- Sheet of a servo motor's rotor core: carries the magnets and passes torque to the shaft.
- Datum: the shaft's axis. The core is 100 long, built as two halves.
- Shaft: seat 46.04 across, keyway 6 wide and 3 deep.
- Magnets: eight round each half, 32 wide, flat-backed, 5 thick in the middle, on a 0.1 bond, under a 0.3 band. The whole must measure 100.8 across.
- Cogging repeats every 15°, so the halves' magnets should stand 7.5° apart.
- Peak torque 67 N m.
- 600,000 a year. As many stator sheets, bored 102, are needed, and one tool has to make both.

The stator sheet wastes a disc 102 across, and this sheet fits inside it. At 98 outside, a 2 mm ring remains for the die to cut between them. So it is stamped from the same strip of 0.5 mm M400-50A, and its steel costs nothing extra.

Eight flats stand 45 from the axis: 45 + 0.1 + 5 + 0.3 gives the 50.4 radius asked for. They are 32.2 wide between low ribs that place the magnets. Four ribs are notched for the welds that hold each half together.

A tab 5.9 wide enters the keyway. The flats lie 3.75° off it, so turning one half over puts its magnets 7.5° from the other's, and one shape serves both.

The 46 bore is a light press on the seat and centres the core. At 67 N m the tabs together carry about 3,100 N, some 15 MPa on their flat sides. Eight 8 mm holes lighten the sheet.

CAD program (CadQuery, mm):

```python
"""Rotor lamination."""

import cadquery as cq

LAMINATION_T = 0.5
SEAT_D = 46
TAB_W, TAB_DEPTH, TAB_PLAY = 6, 3, 0.1
POLES, STAGGER, CORE_D, FLAT_R, LIGHTENING_D, LIGHTENING_PCD = 8, 7.5, 98, 45, 8, 68
MAGNET_W = 32
MAGNET_T = 5
MAGNET_PLAY = 0.2
PACKET_NOTCHES, PACKET_NOTCH_D, PACKET_NOTCH_R = 4, 3, 49.3  # for the packets' welds


def rotor_bore():
    tab = (
        cq.Workplane("XY")
        .center(SEAT_D / 2 - TAB_DEPTH + 0.4 + 8 / 2, 0)
        .rect(8, TAB_W - TAB_PLAY)
        .extrude(LAMINATION_T)
        .edges("|Z")
        .fillet(0.5)
    )
    return cq.Workplane("XY").circle(SEAT_D / 2).extrude(LAMINATION_T).cut(tab)


def rotor_rim():
    """Eight flats between low ribs, four of them notched for a weld. The poles lie half the stagger off the tab, so a packet that is turned over is staggered."""
    return (
        cq.Workplane("XY")
        .circle(CORE_D / 2)
        .extrude(LAMINATION_T)
        .polarArray(FLAT_R + MAGNET_T, STAGGER / 2, 360, POLES)
        .rect(2 * MAGNET_T, MAGNET_W + MAGNET_PLAY)
        .cutBlind(LAMINATION_T)
        .polarArray(PACKET_NOTCH_R, STAGGER / 2 + 180 / POLES, 360, PACKET_NOTCHES)
        .circle(PACKET_NOTCH_D / 2)
        .cutBlind(LAMINATION_T)
    )


lamination = (
    rotor_rim()
    .cut(rotor_bore())
    .polarArray(LIGHTENING_PCD / 2, STAGGER / 2, 360, POLES)
    .circle(LIGHTENING_D / 2)
    .cutBlind(LAMINATION_T)
)

result = lamination
```
